In a 3 V toy, each of two AAA cells needs a terminal at one end that joins it to a soldered wire of 0.9 mm; one terminal meets a cell's plus pip (at least 0.8 mm high, at most 3.8 mm across), and the other carries a coil spring of 3.4 mm inside diameter for a minus end. Measured from the cell's axis, the terminal stands in a slot that reaches 4.9 mm to each side, from a door 5.8 mm below to a ceiling 5.3 mm above; the slot narrows from 0.9 mm at its open bottom to 0.7 mm at the top, and a window of 2.4 × 0.7 mm leads to the wire through the ceiling, whose top lies 6.7 mm above the axis. Lips with a gap of 4.4 mm (5 mm at the minus end) stand in front, their face 2.1 mm from the slot's back wall, and the plus terminal must touch about 0.5 mm behind that face; it carries 0.3 A, 1.2 A at starts, and 120,000 are needed a year.

One shape can serve both ends if the feature that meets the pip also centres the spring. I stamp it from 0.3 mm brass and nickel plate it, so that it solders well and keeps a clean contact.

The plate is 5.8 × 10.7 mm. A conical nib, 1.2 mm high, lies on the cell's axis. Its tip is 1 mm across and stands between the lips to meet the pip; its 3.4 mm foot fills the spring's end, which is soldered there.

Nothing else fixes the plate, so it has a wing on each side, bent up 20°. Over the wings it is 0.88 mm thick, about the slot's width at its mouth, so it wedges as the slot narrows. A tab 1.8 mm wide passes the window and rises 4 mm above the plate, with a 0.9 mm hole for the wire.

The part in CadQuery (millimetres):

```python
"""Cell contact. The origin is the middle of the plate's lower edge, on its back; y runs up and z toward the cell, whose axis lies at y = 5.6.
CELL_Z and CONTACT_Z are the heights of that axis and of the lower edge above the toy's underside."""

import math
import cadquery as cq

CELL_Z = 7.2
STRIP_T = 0.3
STRIP_BEND_R = 0.6
CONTACT_Z = 1.6
CONTACT_H = 10.7
WING_L, WING_ANGLE, NIB_D, NIB_H = 1.6, 20, 1, 1.2
CONTACT_W = 5.8
SOLDER_TAB_W = 1.8
SOLDER_TAB_H = 4
SOLDER_HOLE_Y = 13.6
WIRE_D = 0.9


def bent_strip(angle, length, width):
    """A flange that leaves the sheet's edge at x = 0 toward +x and rises by angle."""
    inner, outer = STRIP_BEND_R, STRIP_BEND_R + STRIP_T

    def on(r, turn):
        a = math.radians(turn)
        return r * math.sin(a), outer - r * math.cos(a)

    return (
        cq.Workplane("XZ")
        .moveTo(*on(outer, 0))
        .threePointArc(on(outer, angle / 2), on(outer, angle))
        .polarLine(length, angle)
        .polarLine(STRIP_T, angle + 90)
        .lineTo(*on(inner, angle))
        .threePointArc(on(inner, angle / 2), on(inner, 0))
        .close()
        .extrude(width / 2, both=True)
    )


def nib(z0):
    """A 45 degree cone that stands on z0 and narrows to NIB_D."""
    return cq.Solid.makeCone(NIB_D / 2 + NIB_H, NIB_D / 2, NIB_H, pnt=cq.Vector(0, CELL_Z - CONTACT_Z, z0))


plate = cq.Workplane("XY").box(CONTACT_W, CONTACT_H, STRIP_T, centered=(True, False, False))
tab = (
    cq.Workplane("XY")
    .box(SOLDER_TAB_W, CONTACT_H + SOLDER_TAB_H, STRIP_T, centered=(True, False, False))
    .moveTo(0, SOLDER_HOLE_Y)
    .circle(WIRE_D / 2)
    .cutBlind(STRIP_T)
)
wing = bent_strip(WING_ANGLE, WING_L, CONTACT_H).translate((CONTACT_W / 2, CONTACT_H / 2, 0))

result = (
    plate.union(tab)
    .union(wing)
    .union(wing.mirror("YZ"))
    .union(cq.Workplane(obj=nib(STRIP_T)))
    .cut(cq.Workplane(obj=nib(0)))
)
```
